On the front of a water bath's control panel, one printed-looking dark face should hold the loose inlays and keep oily water away from the electronics. From the panel's middle, a clear lens of 66 × 21.5 mm lies at y = 26.5 and a rubber keypad of 66 × 17.5 mm at y = 6.5, both flush with the floor of a recess that measures 75 × 92 mm and is 0.8 mm deep. Two displays, 20.2 × 16 mm, shine through at x = ±19 with a 3 mm lamp between them, and three oval rubber domes have to come through at y = 6.5: 12.9 × 9.9 mm at x = ±19.5 and 13.9 mm round at x = 0. We need 30,000 a year.

A single adhesive-backed sheet can do both jobs: it sticks to the panel round the inlays and to the inlays themselves. I take 0.3 mm polycarbonate film, cut on a steel-rule die, which suits plain outlines with rounded corners.

At 71 × 87 mm it leaves at least 2 mm to the recess's edge, so it can be placed by hand, and it lies below the frame where nothing catches it. The corners have a 6 mm radius, as sharp ones peel.

The display windows are 24.5 × 18.5 mm, about 2 mm wider than the displays on each side. That still leaves 1.5 mm of film on the lens above and below for the adhesive. The lamp's hole is 6 mm. The key holes clear the domes by 0.3 mm all round, so pressing a key doesn't rub on the film.

CAD program (FreeCAD, mm):

```python
"""Overlay."""

import FreeCAD as App
import Part
from FreeCAD import Vector

OVERLAY_T = 0.3
OVERLAY_W = 71
OVERLAY_H = 87
OVERLAY_R = 6
WINDOW_W, WINDOW_H, WINDOW_R, WINDOW_X, WINDOW_Y, LAMP_D = 24.5, 18.5, 2, 19, 26.5, 6
KEY_Y, KEYS = 6.5, [(-19.5, 13.5, 10.5), (0, 14.5, 14.5), (19.5, 13.5, 10.5)]  # minus, on/off, plus: x, width, height
WINDOWS = [(-WINDOW_X, WINDOW_Y), (WINDOW_X, WINDOW_Y)]


def rounded_plate(x, y, width, height, radius):
    plate = Part.makeBox(width, height, OVERLAY_T, Vector(x - width / 2, y - height / 2, 0))
    corners = [e for e in plate.Edges if abs(e.tangentAt(e.FirstParameter).z) > 0.9]
    return plate.makeFillet(radius, corners)


overlay = rounded_plate(0, 0, OVERLAY_W, OVERLAY_H, OVERLAY_R)

windows = [rounded_plate(x, y, WINDOW_W, WINDOW_H, WINDOW_R) for x, y in WINDOWS]
lamp = Part.makeCylinder(LAMP_D / 2, OVERLAY_T, Vector(0, WINDOW_Y, 0))
overlay = overlay.cut(windows).cut(lamp)

for x, width, height in KEYS:
    outline = Part.Ellipse(Vector(x, KEY_Y, 0), width / 2, height / 2)
    key = Part.Face(Part.Wire(outline.toShape())).extrude(Vector(0, 0, OVERLAY_T))
    overlay = overlay.cut(key)

result = overlay
Part.show(result)
```
